A service robot's drive wheel hangs on a swinging arm, and a coil spring pushes down on the arm's tail. Design the seat between the two. The tail offers a flat edge 12.7 mm wide with an M5 thread, 10 mm deep, on the spring's axis. The spring is 20 mm outside, of 2.2 mm wire, and must stay centred within 0.2 mm; it presses with 120 N at rest and 162 N at full travel. A fixed steel rod on the same axis comes down to 13 mm above the tail's edge at full travel, and must meet a steel stop there. It works indoors, in floor dust; 120 are needed a year.

The spring's bore is 20 − 2 × 2.2 = 15.6 mm, so a 15.2 mm spigot centres it within 0.2 mm. A flange 20 mm across and 2 mm thick carries the whole end coil, which the 12.7 mm edge alone would not.

An M5 cap screw through a 5.2 mm bore holds the seat. Its steel head, 5 mm high, is also the bump stop. To put the top of that head 13 mm above the tail, the seat must be 8 mm long: 2 mm of flange and 6 mm of spigot. The head is 8.5 mm across and stands free inside the coil.

All surfaces are round about one axis, so it is turned from 6061 bar and drilled, with 0.5 mm chamfers that lead the spring on. The bump load passes straight down the spigot in compression.

CAD program (FreeCAD, mm):

```python
"""Spring seat, drawn upside down: the spring bears on z = 0, the spigot ends at z = -6, and the flange's face at z = 2 lies on the tail."""

import FreeCAD as App
import Part
from FreeCAD import Vector

SPRING_D = 20
SEAT_T, SEAT_D, SEAT_L = 2, 15.2, 8  # the seat's flange, spigot and length


def revolved(profile):
    """A round body about z from (diameter, z) corners."""
    points = [Vector(d / 2, 0, z) for d, z in profile]
    face = Part.Face(Part.makePolygon(points + points[:1]))
    return face.revolve(Vector(0, 0, 0), Vector(0, 0, 1), 360)


def turned(outside, bore=0, lead=0.5):
    """Round, with a chamfered bore if it has one."""
    z0, z1 = outside[0][1], outside[-1][1]
    inside = [(bore + 2 * lead, z1), (bore, z1 - lead), (bore, z0 + lead), (bore + 2 * lead, z0)] if bore else [(0, z1), (0, z0)]
    return revolved(outside + inside)


def chamfered(*steps, edge=0.5):
    """From steps (diameter, from, to), with both ends chamfered."""
    points = [(d, z) for d, z0, z1 in steps for z in (z0, z1)]
    (d0, z0), (d1, z1) = points[0], points[-1]
    return [(d0 - 2 * edge, z0), (d0, z0 + edge), *points[1:-1], (d1, z1 - edge), (d1 - 2 * edge, z1)]


SPRING_SEAT = chamfered((SEAT_D, SEAT_T - SEAT_L, 0), (SPRING_D, 0, SEAT_T)), 5.2

result = turned(*SPRING_SEAT)
Part.show(result)
```
